- Drive-end housing of a servo motor: it carries the machine flange, the front bearing and the stator. 3,000 a year.
- Datum: mounting face z = 0, rearward positive, on the shaft axis.
- Machine: pilot 80 j6 (0.019 mm band), 3 mm forward; four 7 mm holes on a 100 mm circle at 45°, with 10 mm screw heads behind the flange. Hubs under 69 mm across may reach z = 0.
- Bearing 47 x 14 mm, z = 8 to 22, clamped from behind by a plate with three M4 screws on a 57 mm circle at 90°, 210° and 330°. A circlip goes in from the front.
- Stator: joint at z = 37, register 79 H7; M5 tie screws at (±38.5, ±23.5), tips at z = 27; 3 mm dowel at (17, −40.5). Coil ends, 75.5 mm across, begin at z = 27; insulating paper, 0.25 mm thick, lines the housing round them.
- Loads: 18 N m; 453 N radially at the bearing; 120 N axially.
- Oil splash; an optional shaft seal, 38 mm across, goes in front of the bearing. Body within 100 mm square.
- Our lathes do not hold 0.02 mm on large outside diameters.

The tie screws need solid lobes for their threads. These are too thick for sound pressure casting, so the housing is gravity die-cast in A356. It parts at the back of the 9 mm flange, where the body stands 0.3 mm proud.

- **Pilot:** turned over size, then ground, because the band is closer than the lathe holds. The dish inside it is 3.5 mm deep, so its floor lies 0.5 mm behind the mounting face and a wide hub runs clear. A groove at the pilot's root, 1 mm wide and 0.3 mm deep, is turned before grinding and lets the wheel run out. Without it the wheel cannot grind into the corner, and the over-size strip left there can keep the flange off the machine. 1.6 mm of ground pilot remains between the groove and the 0.4 mm lead-in.
- **Bearing seat:** 13.75 mm deep for a 14 mm ring, which stands 0.25 mm proud so that the plate clamps the ring and not the hub. The 38 mm hole in front leaves a 4.5 mm shoulder and lets the circlip through. It also seats the shaft seal, which may be 6 mm thick at most: of the 7.5 mm between the dish's floor and the bearing, the circlip takes 1.2 mm and leaves 6.3 mm. The common 7 mm seal would rub on the circlip or stand in the way of a wide hub.
- **Hub:** six cast pockets, 17 mm deep, leave about 4.5 mm of wall round the seat. Three of the ribs between them take the M4 threads.
- **Joint:** a 78.96 mm spigot, 2.1 mm high, with an O-ring groove inside the tie screws. M5 threads 11.5 mm deep take 10 mm of screw.
- **Corners:** hollowed for the mounting screws' heads.

CAD program (build123d, mm):

```python
"""Front housing."""

import math
from build123d import *

FRAME = 89
HOLLOW, HOLLOW_R = 15, 6.5  # corner hollows, which clear the mounting screws
EDGE_R, SEAM = 1, 0.4  # corners along the body, and the chamfer at each joint
FRONT_STEP = 0.3  # the front housing's body stands proud of its flange plate, where the die parts
FRONT_L = 37
GRAVITY_STOCK = 1.2
DRAFT = 1
LOW_DRAFT, LOW_DRAFT_IN = 1.6, 3.5  # draft on low walls, outside and inside
CAST_R = 1
LEAD_IN = 0.4
FLANGE_T, FLANGE_CLIP = 9, 3.2
PILOT_D, PILOT_H = 80, 3
PILOT_RELIEF_W, PILOT_RELIEF_DEPTH = 1, 0.3  # groove at the pilot's root, where the grinding wheel runs out
DISH_D, DISH_DEPTH = 70, 3.5  # its floor lies behind the mounting face, clear of a wide hub
MOUNT_CIRCLE, MOUNT_D = 100, 7
RECESS_D = 38  # seat of the optional shaft seal
REGISTER_D = 79
SPIGOT_PLAY = 0.04
SPIGOT_D, SPIGOT_H = REGISTER_D - SPIGOT_PLAY, 2.1
DOWEL_L = 8
DOWEL_PROUD = 3
DOWEL_SPOT = (17, -40.5)
DOWEL_SEAT_D = 2.98
DOWEL_DRILL_DEPTH = 6.5
ROOM_D = 76.4
SEAL_ID, SEAL_CORD = 80, 1.2
SEAL_GROOVE_W, SEAL_GROOVE_DEPTH = 1.6, 0.95  # 21 % of squeeze
TIE_X, TIE_Y = 38.5, 23.5
TIE_D = 5
TIE_TAP_DEPTH, TIE_DRILL_DEPTH = 11.5, 14
TIE_HOLES = [(sx * TIE_X, sy * TIE_Y) for sx, sy in ((1, 1), (-1, 1), (-1, -1), (1, -1))]
PITCH = {2.5: 0.45, 3: 0.5, 4: 0.7, 5: 0.8, 6: 1}  # ISO 261 coarse threads
FRONT_OD = 47
FRONT_W = 14
FRONT_BEARING_AT = 8
FRONT_HUB_AT = FRONT_BEARING_AT + FRONT_W - 0.25  # the outer ring stands proud, so that the keeper clamps it
POCKET_CIRCLE, POCKET_W, POCKET_DEPTH, POCKET_ARC, POCKETS = 64, 8, 17, 33, 6  # ribs stand between the pockets
KEEPER_CIRCLE, KEEPER_SCREWS, KEEPER_TURN = 57, 3, 90
KEEPER_SCREW_D = 4
KEEPER_TAP_DEPTH, KEEPER_DRILL_DEPTH = 8, 10
UP = (Align.CENTER, Align.CENTER, Align.MIN)


def tan(degrees):
    return math.tan(math.radians(degrees))


def polar(radius, degrees):
    return radius * math.cos(math.radians(degrees)), radius * math.sin(math.radians(degrees))


def outline(corners, plane=Plane.XY):
    """A polygon; a third number at a corner is its radius."""
    with BuildSketch() as flat:
        Polygon(*[c[:2] for c in corners], align=None)
        for x, y, radius in (c for c in corners if len(c) > 2):
            fillet(flat.vertices().sort_by_distance((x, y, 0))[0], radius)
    face = flat.face()
    return plane * (face if face.normal_at().Z > 0 else -face)


def section(corners):
    """Half a section through the axis, as (radius, z)."""
    return outline(corners, Plane.XZ)


def drafted(corners, height, angle):
    """A prism on z = 0, upward or downward, whose sides lean inward."""
    with BuildPart() as prism:
        extrude(outline(corners), height)
        draft(prism.faces().filter_by(Axis.Z, reverse=True), Plane.XY, math.copysign(angle, height))
    return prism.part


def tapped_hole(diameter, tap_depth, drill_depth):
    """A blind thread with the rest of its tap drill's hole, from z = 0 toward -z."""
    core = (diameter - PITCH[diameter]) / 2
    with BuildPart() as hole:
        revolve(section([(0, 0), (diameter / 2, 0), (diameter / 2, -tap_depth), (core, -tap_depth), (core, -drill_depth), (0, -drill_depth - core * tan(20))]), Axis.Z)
    return hole.part


def frame_corners(edge_r=EDGE_R, grow=0):
    """The body's section: a square with four hollowed corners; grow widens it all round."""
    half, flat = FRAME / 2 + grow, FRAME / 2 - HOLLOW + grow
    corners = []
    for sx, sy in ((1, 1), (-1, 1), (-1, -1), (1, -1)):
        quarter = [(sx * half, sy * flat, edge_r + grow), (sx * flat, sy * flat, HOLLOW_R - grow), (sx * flat, sy * half, edge_r + grow)]
        corners += quarter[:: sx * sy]
    return corners


def flange_corners():
    half, short = FRAME / 2, FRAME / 2 - FLANGE_CLIP
    return [corner for sx, sy in ((1, 1), (-1, 1), (-1, -1), (1, -1)) for corner in [(sx * half, sy * short, CAST_R), (sx * short, sy * half, CAST_R)][:: sx * sy]]


def seal_groove():
    """Face groove of a joint's O-ring, from z = 0 toward +z."""
    middle = (SEAL_ID + SEAL_CORD) / 2
    with BuildPart() as groove:
        Cylinder(middle + SEAL_GROOVE_W / 2, SEAL_GROOVE_DEPTH, align=UP)
        Cylinder(middle - SEAL_GROOVE_W / 2, SEAL_GROOVE_DEPTH, align=UP, mode=Mode.SUBTRACT)
    return groove.part


def dowel_seat():
    """A dowel's reamed hole with the rest of its drill's, from z = 0 toward -z."""
    radius, drilled, depth = DOWEL_SEAT_D / 2, DOWEL_SEAT_D / 2 - 0.09, DOWEL_L - DOWEL_PROUD + 0.5
    with BuildPart() as hole:
        revolve(section([(0, 0), (radius, 0), (radius, -depth), (drilled, -depth), (drilled, -DOWEL_DRILL_DEPTH), (0, -DOWEL_DRILL_DEPTH - drilled * tan(20))]), Axis.Z)
    return hole.part


def spigot_contour(face, way, diameter=SPIGOT_D, height=SPIGOT_H):
    """A turned spigot as (radius, z): over its tip and down its side to the joint face."""
    tip, radius = face + way * height, diameter / 2
    return [(DISH_D / 2 - 1, tip), (radius - LEAD_IN, tip), (radius, tip - way * LEAD_IN), (radius, face)]


def spigot(contour):
    return section([(0, contour[0][1]), *contour[1:], (0, contour[-1][1])])


def bore_contour(diameter, mouth, floor, way):
    """A seat with its lead-in as (radius, z); way is the direction in which it opens."""
    radius = diameter / 2
    return [(radius + LEAD_IN, mouth), (radius, mouth - way * LEAD_IN), (radius, floor)]


def bore(contour):
    return section([(0, contour[0][1]), *contour, (0, contour[-1][1])])


DISH_Z = DISH_DEPTH - PILOT_H
PILOT_ROOT_R = PILOT_D / 2 - PILOT_RELIEF_DEPTH
PILOT_CONTOUR = [*spigot_contour(-PILOT_RELIEF_W, -1, PILOT_D, PILOT_H - PILOT_RELIEF_W), (PILOT_ROOT_R, -PILOT_RELIEF_W), (PILOT_ROOT_R, 0)]
FRONT_SPIGOT_CONTOUR = spigot_contour(FRONT_L, 1)
DISH_CONTOUR = [(DISH_D / 2 + 0.5, -PILOT_H), (DISH_D / 2 - 0.5, DISH_Z), *bore_contour(RECESS_D, DISH_Z, FRONT_BEARING_AT + 1, -1)]
FRONT_SEAT_CONTOUR = [(ROOM_D / 2, FRONT_L + SPIGOT_H), (ROOM_D / 2, FRONT_HUB_AT), *bore_contour(FRONT_OD, FRONT_HUB_AT, FRONT_BEARING_AT, 1)]
KEEPER_HOLES = [polar(KEEPER_CIRCLE / 2, KEEPER_TURN + 360 / KEEPER_SCREWS * k) for k in range(KEEPER_SCREWS)]
MOUNT_HOLES = [polar(MOUNT_CIRCLE / 2, 45 + 90 * k) for k in range(4)]


def front_pocket():
    """A cast pocket round the bearing hub."""
    mouth = Plane.XY.offset(FRONT_HUB_AT + GRAVITY_STOCK)
    with BuildPart() as pocket:
        with BuildSketch(mouth):
            SlotArc(Edge.make_circle(POCKET_CIRCLE / 2, start_angle=-POCKET_ARC / 2, end_angle=POCKET_ARC / 2), POCKET_W)
        extrude(amount=-POCKET_DEPTH - GRAVITY_STOCK)
        draft(pocket.faces().filter_by(GeomType.CYLINDER), mouth, -LOW_DRAFT_IN)
        fillet(pocket.edges().group_by(Axis.Z)[0], 2 * CAST_R)
    return pocket.part


def front_shell(stock=0):
    """The cast outside, which is parted at the back of the flange plate; stock lies on both faces."""
    with BuildPart() as shell:
        with Locations((0, 0, FLANGE_T)):
            add(drafted(flange_corners(), -FLANGE_T - stock, LOW_DRAFT))
            add(drafted(frame_corners(grow=FRONT_STEP), FRONT_L - FLANGE_T + stock, DRAFT))
    return shell.part


with BuildPart() as housing:
    add(front_shell())
    chamfer(housing.edges().group_by(Axis.Z)[-1], SEAM)
    for contour in (PILOT_CONTOUR, FRONT_SPIGOT_CONTOUR):
        revolve(spigot(contour), Axis.Z)
    for contour in (DISH_CONTOUR, FRONT_SEAT_CONTOUR):
        revolve(bore(contour), Axis.Z, mode=Mode.SUBTRACT)
    with PolarLocations(0, POCKETS, KEEPER_TURN + 180 / POCKETS):
        add(front_pocket(), mode=Mode.SUBTRACT)
    with Locations(*MOUNT_HOLES):
        Cylinder(MOUNT_D / 2, FLANGE_T, align=UP, mode=Mode.SUBTRACT)
        Cone(MOUNT_D / 2 + LEAD_IN, MOUNT_D / 2, LEAD_IN, align=UP, mode=Mode.SUBTRACT)
    with Locations((0, 0, FRONT_L - SEAL_GROOVE_DEPTH)):
        add(seal_groove(), mode=Mode.SUBTRACT)
    with Locations(*[(x, y, FRONT_L) for x, y in TIE_HOLES]):
        add(tapped_hole(TIE_D, TIE_TAP_DEPTH, TIE_DRILL_DEPTH), mode=Mode.SUBTRACT)
    with Locations(*[(x, y, FRONT_HUB_AT) for x, y in KEEPER_HOLES]):
        add(tapped_hole(KEEPER_SCREW_D, KEEPER_TAP_DEPTH, KEEPER_DRILL_DEPTH), mode=Mode.SUBTRACT)
    with Locations((*DOWEL_SPOT, FRONT_L)):
        add(dowel_seat(), mode=Mode.SUBTRACT)

result = housing.part
```
